This plate closes a 250 mm opening in an oil transformer's lid and carries a porcelain bushing, whose 106 mm tail passes down through its middle with 1000 A inside. Measured from the bushing's axis, a rubber gasket bears on the plate's flat top between 112 and 156 mm diameter with 37.5 kN, and six M12 studs on a 180 mm circle must stand up from it, each pulling 6.25 kN; a side pull of 1250 N acts 597 mm above the top face. The plate is joined oil-tight to the lid's upper surface, inside a 300 mm circle, with oil at 1 bar below and weather above; 3,000 are needed a year.

The current would heat a magnetic plate, so this is 304 stainless. The studs pull about 23 mm outside the gasket's middle and bend it, so it is 12 mm thick under both. At 6 mm the same moment would give four times the stress. Even so, the estimate under the side pull is 206 MPa against a yield of 210 MPa, which has to be tested.

The blank is laser-cut from 12 mm plate. Its edge is then turned down from below to a rim 6 mm thick and 268 mm across, which laps the lid by 9 mm and is easier to weld than the full thickness. The thick part, 248 mm across, drops into the opening with 1 mm all round. A 2 mm radius eases the corner of the step, so the edge of the lid's opening needs a 1 mm chamfer. The 110 mm hole clears the tail by 2 mm a side. The studs are welded on, so the plate has no stud holes that could leak.

The part in OpenSCAD (millimetres):

```openscad
// Cover plate. Its underside is at z = 0 and its top face, under the gasket, at z = 12.

$fn = 360;

cover_d = 268;
cover_t = 6;
tank_hole = 110;
// thick under gasket and studs; it sits in the lid's hole, and the thin rim is welded on
seat_d = 248;
seat_t = 12;
seat_round = 2;
seat_step = seat_t - cover_t;

module outline() {
    // rounds only the inner corner, between seat and rim
    offset(r = -seat_round, $fn = 96)
        offset(delta = seat_round)
            polygon([
                [tank_hole / 2, 0],
                [seat_d / 2, 0],
                [seat_d / 2, seat_step],
                [cover_d / 2, seat_step],
                [cover_d / 2, seat_t],
                [tank_hole / 2, seat_t]
            ]);
}

module plate() {
    rotate_extrude()
        outline();
}

plate();
```
